A scrubber's front squeegee blade is a 4 mm rubber strip, 50 mm high, that stands on the floor. Design what presses it evenly against its beam.

1. The beam's front face is an arc of 950 mm radius, hollow towards the front. The blade spans 664 mm.
2. Six M5 screws go into the beam at 60, 170 and 290 mm either side of the middle, 37 mm above the floor.
3. The beam's face runs from 24 to 52 mm above the floor. The blade must stay free to bend below it.
4. Nothing may stand out sideways beyond the blade.
5. It stays wet with dirty water and detergent, and hands touch it at every blade change.
6. 1,000 a year.

Rubber between screws up to 120 mm apart would bulge and leak, so one continuous strip spreads their force over the whole blade. It is stainless 304, because a coating would be scratched through at blade changes.

The strip is 1.5 mm thick and 22 mm high, laser-cut flat and then rolled to 946 mm, the radius of the blade's front face. Rolled to shape, it presses between the screws as well as under them. It covers 26 to 48 mm above the floor, so it lies wholly on the beam's face and leaves the blade free below.

The 6.5 mm holes lie at mid-height and symmetrically, so it fits either way up. They leave play for the scatter of the rolling. Its ends stop just short of the blade's. The cut edges are brushed round for the hands that handle it.

The model, in build123d:

```python
"""Front strap."""

from math import asin, degrees, sqrt
from build123d import *

SIDES = (-1, 1)
BLADE_ARCS = {-1: (343, 950), 1: (387, 700)}  # front and rear face of the beam: y in the middle, radius
BLADE_HALF = {-1: 332, 1: 339}
BLADE_T = 4
STRAP_T, STRAP_H, STRAP_Z, STRAP_HOLE, STRAP_SCREWS = 1.5, 22, 37, 6.5, [s * x for s in SIDES for x in (60, 170, 290)]


def frame(origin, z=(0, 0, 1), x=None):
    """A plane from its origin and normal; its x runs along the product's x where it can."""
    return Plane(origin=origin, z_dir=z, x_dir=x or ((0, 1, 0) if abs(Vector(z).normalized().X) > 0.5 else (1, 0, 0)))


def outline(corners, plane=Plane.XY):
    """The sketch of an outline of corners (u, v) or (u, v, radius)."""
    with BuildSketch(plane) as sketch:
        with BuildLine():
            Polyline(*[c[:2] for c in corners], close=True)
        make_face()
        for c in corners:
            if len(c) > 2 and c[2]:
                fillet(sketch.vertices().sort_by_distance((c[0], c[1], 0))[0], c[2])
    return sketch.sketch


def discs(d, points=((0, 0),), plane=Plane.XY):
    with BuildSketch(plane) as sketch:
        with Locations(*points):
            Circle(d / 2)
    return sketch.sketch


def holes(d, points=((0, 0),), plane=Plane.XY, deep=10.0, above=1.0):
    """Holes that go into a plane."""
    extrude(discs(d, points, plane.offset(above)), deep + above, dir=-plane.z_dir, mode=Mode.SUBTRACT)


def blade_face(side, x, out=0.0):
    """The plane that touches the squeegee's front (-1) or rear (1) face at x, at the height of its screws."""
    y, r = BLADE_ARCS[side]
    n = Vector(x, sqrt(r * r - x * x), 0) / r
    return frame(Vector(0, y - r, STRAP_Z) + n * (r + side * out), n * side, (n.Y, -n.X, 0))


def bowed(side, out, t, z0, z1):
    """A strip along the beam's front or rear face, with the holes for its screws."""
    y, r = BLADE_ARCS[side]
    half = degrees(asin(BLADE_HALF[side] / r))
    section = Plane.XZ.rotated((0, 0, 90 - half))
    section.origin = (0, y - r, 0)
    r0, r1 = r + side * out, r + side * (out + t)
    revolve(outline([(r0, z0), (r1, z0), (r1, z1), (r0, z1)], section), Axis(section.origin, (0, 0, 1)), 2 * half)
    for x in STRAP_SCREWS:
        holes(STRAP_HOLE, plane=blade_face(side, x, out + t))


side = -1

with BuildPart() as strap:
    bowed(side, BLADE_T, STRAP_T, STRAP_Z - STRAP_H / 2, STRAP_Z + STRAP_H / 2)

result = strap.part
```
